- Joins a right-angle gearmotor to the rocker that carries a drive wheel, and keeps both on one axis.
- Datum: the rocker's outer face, on the shaft's axis; distances run outward.
- Rocker: 28 mm bore, four M4 threads on a 38 circle. A bearing in the same bore ends 4 inside the face. It must stay free to float.
- Gearhead: face at 31, 56 square, pilot 27.95 × 3, four through holes for M5 on a 60 circle, at the same angles as the rocker's threads. Its screws come from the far side.
- A rotating spacer, 16 across, runs through the middle.
- Between the two stands a fixed plate, from 11 to 21, with an 84 mm round window whose centre is 1 below the axis. The rocker moves the axis up and down by 3 in it.
- Load: 1.5 kg of motor, 2 N m of drive torque, briefly 4.
- Damp tunnel air; 120 a year.

The flange has to reach through the window, so it is a thick tube with a plate at its outer end: one turned piece of 6061. The tube is 50 mm across. With 3 mm of movement and 1 of offset it uses 29 of the window's 42 mm radius.

A 3 mm spigot centres it in the rocker's bore and ends 1 mm short of the bearing, which can still float. At the other end a recess, 28 × 3.5, takes the gearhead's pilot. The 23 mm bore clears the spacer by 3.5 all round.

The M4 screws run lengthwise through the tube, with their heads sunk 5 mm so that the gearhead sits flat. At 19 mm radius, 4 N m put only 53 N on each. The M5 threads need a wider circle, so the last 8 mm grow to 72 across. That plate starts at 23, 2 mm clear of the fixed plate.

CAD program (build123d, mm):

```python
"""Motor flange. z runs outward along the shaft's axis; the rocker's outer face lies at z = 35."""

import math
from build123d import *

Z = Vector(0, 0, 1)
BOTH = (-1, 1)
PITCH = {2.5: 0.45, 3: 0.5, 4: 0.7, 5: 0.8, 6: 1, 8: 1.25, 10: 1.5, 12: 1.75, 16: 2}
CLEAR = {2.5: 2.9, 3: 3.4, 4: 4.5, 5: 5.5, 6: 6.6, 8: 9}
ROCKER = (70, 136, 40)
FLANGE_PCD = 38
MOTOR_PCD = 60
MOTOR_X = 66
MODULE = 0.8
BACKLASH = 0.05
MOTOR_FLANGE = (32, [(27.96, 35), (50, MOTOR_X - 8), (72, MOTOR_X)], [(23, MOTOR_X - 3.5), (28, None)])  # 1 clear of the 6001, which floats: the gearhead locates the shaft


def circle_of(count, pcd, first=0):
    """Points evenly spaced on a pitch circle."""
    turns = [math.radians(first + 360 * k / count) for k in range(count)]
    return [(pcd / 2 * math.cos(t), pcd / 2 * math.sin(t)) for t in turns]


def holes(spots, level, into, d, depth, **how):
    """Holes from the face at level, across the axis into. how: tap (pitch), ream, blind, sink (diameter), bore (diameter, depth)."""
    point = (lambda u, v: (level, u, v)) if into.X else (lambda u, v: (u, level, v)) if into.Y else (lambda u, v: (u, v, level))
    return [dict(at=Vector(point(*spot)), into=into, d=d, depth=depth, **how) for spot in spots]


def tapped(spots, level, into, d, depth, **how):
    return holes(spots, level, into, d, depth, **{"tap": PITCH[d], **how})


def pilot(hole):
    """Diameter and depth of the drill that goes first."""
    d = hole["d"] - hole.get("tap", 0.2 * hole.get("ream", 0))
    return d, hole["depth"] + hole.get("blind", 0) * 2 * hole.get("tap", 0)


def drill(rows):
    """Cuts a table of holes from the part in hand."""
    cutters = []
    for hole in rows:
        r, depth, (first, deep) = hole["d"] / 2, hole["depth"], pilot(hole)
        if "sink" in hole:
            mouth = [(hole["sink"] / 2, 0), (r, r - hole["sink"] / 2)]
        elif "bore" in hole:
            mouth = [(hole["bore"][0] / 2, 0), (hole["bore"][0] / 2, -hole["bore"][1]), (r, -hole["bore"][1])]
        else:
            mouth = [(r, 0)]
        end = [(first / 2, -depth), (first / 2, -deep), (0, -deep - 0.3 * first)] if hole.get("blind") else [(0, -depth)]
        outline = list(dict.fromkeys([(0, 0), *mouth, (r, -depth), *end]))
        cutter = Solid.revolve(Face(Wire.make_polygon([(u, 0, v) for u, v in outline])), 360, Axis.Z)
        cutters.append(cutter.moved(Plane(hole["at"], z_dir=-hole["into"]).location))
    add(cutters, mode=Mode.SUBTRACT)


def contour(sizes, inside=False, edge=0.4):
    """The outside or the bore of a turned piece as (radius, z) from end to end, with lead-in chamfers."""
    start, steps, last = sizes[0], sizes[2 if inside else 1], sizes[1][-1][1]
    steps = [(d / 2, last if end is None else end) for d, end in steps] or [(0, last)]
    way, points = -1 if inside else 1, []
    radii = [None, *(r for r, _ in steps), None]
    for k, (r, end) in enumerate(steps):
        for z, other, beyond, sense in ((start, radii[k], k - 1, 1), (end, radii[k + 2], k + 3, -1)):
            drop = 9 if other is None else way * (r - other)
            relief = other is not None and radii[beyond] is not None and way * (radii[beyond] - other) > 0
            points += [(r - way * edge, z), (r, z + sense * edge)][::sense] if r and drop > 2 * edge and not relief else [(r, z)]
        start = end
    return points


def turned(sizes):
    """Revolves a turned piece about z."""
    outline = contour(sizes) + contour(sizes, True)[::-1]
    while outline[-1][0] == 0 and outline[-2][0] == 0 and outline[-3][0] == 0:
        del outline[-2]
    lathed(outline)


def lathed(outline, mode=Mode.ADD):
    """Revolves an outline of (radius, z) about z."""
    with BuildSketch(Plane.XZ) as section:
        Polygon(*dict.fromkeys(outline), align=None)
    revolve(section.sketch, Axis.Z, mode=mode)


def cut_teeth(teeth, z0, z1):
    """Cuts involute teeth, 20 degrees, in a blank; one tooth points along +x."""
    pitch, pressure = MODULE * teeth / 2, math.radians(20)
    base, root, tip = pitch * math.cos(pressure), pitch - 1.25 * MODULE, pitch + 1.2 * MODULE
    involute = lambda r: math.sqrt(max(r / base, 1) ** 2 - 1) - math.acos(min(base / r, 1))
    half = lambda r: (math.pi * MODULE / 2 - BACKLASH) / (2 * pitch) + involute(pitch) - involute(r)
    at = lambda r, side: (r * math.cos(turn := math.pi / teeth + side * (math.pi / teeth - half(r))), r * math.sin(turn))
    with BuildSketch(Plane.XY.offset(z0)) as gaps:
        with BuildLine():
            for side in BOTH:
                ThreePointArc(at(root, side), at(pitch, side), at(tip, side))
            Line(at(root, -1), at(root, 1))
            Line(at(tip, -1), at(tip, 1))
        gap = make_face(mode=Mode.PRIVATE)
        with PolarLocations(0, teeth):
            add(gap)
    extrude(gaps.sketch, z1 - z0, dir=Z, mode=Mode.SUBTRACT)


FLANGE_HOLES = holes(circle_of(4, FLANGE_PCD, 45), MOTOR_X, -Z, CLEAR[4], MOTOR_X - ROCKER[0] / 2, bore=(7.5, 5)) + tapped(circle_of(4, MOTOR_PCD, 45), MOTOR_X, -Z, 5, 8)
sizes = MOTOR_FLANGE
rows = FLANGE_HOLES
teeth = None

with BuildPart() as part:
    turned(sizes)
    if rows:
        drill(rows)
    if teeth:
        cut_teeth(teeth, sizes[0], sizes[1][0][1])

result = part.part
```
